A hard forearm shell is worn for hours a day and needs padding against the skin. 1,000 a year.

Datum: x runs from the elbow to the wrist, y across, z up from the shell's outer crown.
- Shell inside, up to x = 48: shoulder arcs of 34.8 mm radius centred at y = ±8.9, z = −39, joined by a crown arc of 55.8 mm.
- From x = 118: radii 23.8 and 44.8 mm, shoulder centres at z = −28. The taper between is smooth. The sides lean 4° outward.
- The shell ends at x = −8 and x = 180. Each side has two lobes with a notch near x = 93. The lobes reach down to z = −63 at the elbow and z = −47 at the wrist. From x = 167 on only the crown is left, and its side edges lie at z = −11 to −8.
- A hollow ridge runs along the crown. In it, four screw heads of 5.6 mm stand at x = 151.5 and 169.5, y = ±9, and reach down to z = −4.4. A driver must reach them with the padding in place.
- Two strap rivets on the thumb side (+y) have flat 8 mm heads inside the shell, which stand 1 mm proud of its inner face: at x = 32, y = 40, z = −23 and at x = 134, y = 27, z = −13.
- Skin contact, sweat, wiping with a damp cloth.

The padding has to follow a tapering trough without creases, so I press closed-cell foam hot in a shut mould. Closed cells take up little sweat and can be wiped.

It is 4.3 mm thick, and 4.1 mm on the sides where the taper is steepest. The two rivet heads press 1 mm into its back, which leaves 3.3 mm of foam over them. Its outer face copies the shell but ignores the ridge: it runs straight across underneath, so the skin never meets the hardware in the hollow. Four 8 mm holes let a driver through to the screws, and the heads stay below the skin face.

Along the lobes the edge stays about 4 mm inside the shell's, which leaves a margin for gluing by hand. At the wrist it does the opposite and runs past the shell, by 3.3 mm at the end and 7 mm further down along the sides, because the forearm would otherwise bear on a hard rim there.

The part in build123d (millimetres):

```python
"""Forearm liner."""

import functools
import math
from build123d import *

INSERT_BOSS = 8.0
SHELL_WALL, LINER_T = 2.2, 4.3
ELBOW_R, WRIST_R, TAPER_FROM, TAPER_TO = 37, 26, 48, 118
CROWN_EXTRA, CROWN_ANGLE, SIDE_DRAFT, TROUGH_DEPTH = 21, 25, 4, 72
RIDGE_TOP, RIDGE_EDGE_R, RIDGE_FOOT_R, RIDGE_FOOT_Y, RIDGE_FROM, RIDGE_FULL = 6, 5, 5, 25, 36, 78
TROUGH_ROWS, SECTION_STEPS = range(-20, 197, 6), 40
LINER_EDGE = [(4, 12, 0), (-7, -59, 15), (73, -59, 18), (93, 3, 7), (115, -43, 8), (157, -43, 8), (161, -19, 6), (183, -14, 8), (184, 12, 0)]
STAY_HALF = 16
CLAMP_X = 160.5
CLAMP_PITCH = 18
CLAMP_HOLES = [(CLAMP_X + dx * CLAMP_PITCH / 2, dy * CLAMP_PITCH / 2) for dx in (-1, 1) for dy in (-1, 1)]
HAND_W = 100


def slope(angle):
    return math.tan(math.radians(angle))


def polar(radius, angle, centre=(0, 0)):
    return (centre[0] + radius * math.cos(math.radians(angle)), centre[1] + radius * math.sin(math.radians(angle)))


def ease(x, start, end):
    t = min(max((x - start) / (end - start), 0), 1)
    return t ** 3 * (10 - 15 * t + 6 * t * t)


def headings(wheels):
    """Directions of the straights of a belt round wheels (u, v, radius); a positive radius turns it to the left."""
    spans = [(b[0] - a[0], b[1] - a[1], b[2] - a[2]) for a, b in zip(wheels, wheels[1:])]
    return [math.degrees(math.atan2(dv, du) - math.asin(min(max(dr / math.hypot(du, dv), -1), 1))) for du, dv, dr in spans]


def belt(wheels, left=0.0):
    """That belt, shifted to its left: a straight is (start, end), an arc (centre, radius, first heading, turn)."""
    ways, runs = headings(wheels), []
    for k, way in enumerate(ways):
        a, b = wheels[k], wheels[k + 1]
        if k:
            turn = (way - ways[k - 1]) % 360 if a[2] > 0 else -((ways[k - 1] - way) % 360)
            runs.append((a[:2], a[2] - left, ways[k - 1], turn))
        runs.append((polar(a[2] - left, way - 90, a), polar(b[2] - left, way - 90, b)))
    return runs


def along(run, share):
    if len(run) == 2:
        return tuple(a + (b - a) * share for a, b in zip(*run))
    return polar(run[1], run[2] + run[3] * share - 90, run[0])


def run_length(run):
    return math.dist(*run) if len(run) == 2 else abs(run[1] * math.radians(run[3]))


def outline(corners):
    """A polygon of corners (u, v, radius)."""
    face = Face(Wire.make_polygon([corner[:2] for corner in corners]))
    for u, v, radius in corners:
        if radius:
            face = face.fillet_2d(radius, [face.vertices().sort_by_distance((u, v, 0))[0]])
    return face if face.normal_at().Z > 0 else -face


def shoulder(radius):
    """Centre of the trough's shoulder arc on the thumb side."""
    return polar(CROWN_EXTRA, 90 - CROWN_ANGLE, (0, -radius - CROWN_EXTRA))


def spaced(runs, count):
    """Points at even steps along a belt."""
    points, total = [], sum(map(run_length, runs))
    for k in range(count + 1):
        rest = total * k / count
        for run in runs:
            if rest <= run_length(run) + 1e-6:
                points.append(along(run, rest / run_length(run)))
                break
            rest -= run_length(run)
    return points


def trough_section(x, inset, ridged):
    """The forearm shell's outline across the arm at x, inset from its outer face."""
    radius = ELBOW_R + (WRIST_R - ELBOW_R) * ease(x, TAPER_FROM, TAPER_TO)
    centre = shoulder(radius)
    widest = polar(radius, SIDE_DRAFT, centre)
    side = [(widest[0] + (widest[1] + TROUGH_DEPTH) * slope(SIDE_DRAFT), -TROUGH_DEPTH, 0), (*centre, radius)]
    foot = polar(radius + RIDGE_FOOT_R, math.degrees(math.acos((RIDGE_FOOT_Y - centre[0]) / radius)), centre)
    plain = belt([*side, (0, -radius - CROWN_EXTRA, radius + CROWN_EXTRA), (-1, 0, 0)], inset)[:-1]
    ridge = belt([*side, (*foot, -RIDGE_FOOT_R), (STAY_HALF, RIDGE_TOP - RIDGE_EDGE_R, RIDGE_EDGE_R), (0, RIDGE_TOP, 0)], inset)
    lift = ease(x, RIDGE_FROM, RIDGE_FULL) * ridged
    half = [along(pair, lift) for pair in zip(spaced(plain, SECTION_STEPS), spaced(ridge, SECTION_STEPS))]
    points = [Vector(x, y, z) for y, z in half] + [Vector(x, -y, z) for y, z in half[-2::-1]]
    return Wire([Edge.make_spline(points, parameters=list(range(len(points)))), Edge.make_line(points[-1], points[0])])


@functools.cache
def trough(inset=0.0, ridged=True):
    return Solid.make_loft([trough_section(x, inset, ridged) for x in TROUGH_ROWS])


def across_arm(corners):
    """A side view, drawn right through the splint."""
    return Solid.extrude(Plane.XZ.offset(-HAND_W) * outline(corners), (0, -2 * HAND_W, 0))


with BuildPart() as liner:
    add(trough(SHELL_WALL + 0.02, False))
    add(trough(SHELL_WALL + LINER_T, False), mode=Mode.SUBTRACT)
    add(across_arm(LINER_EDGE), mode=Mode.INTERSECT)
    with Locations(*CLAMP_HOLES):
        Cylinder(INSERT_BOSS / 2, 6 * LINER_T, mode=Mode.SUBTRACT)  # the driver's way to the clamp screws

result = liner.part
```
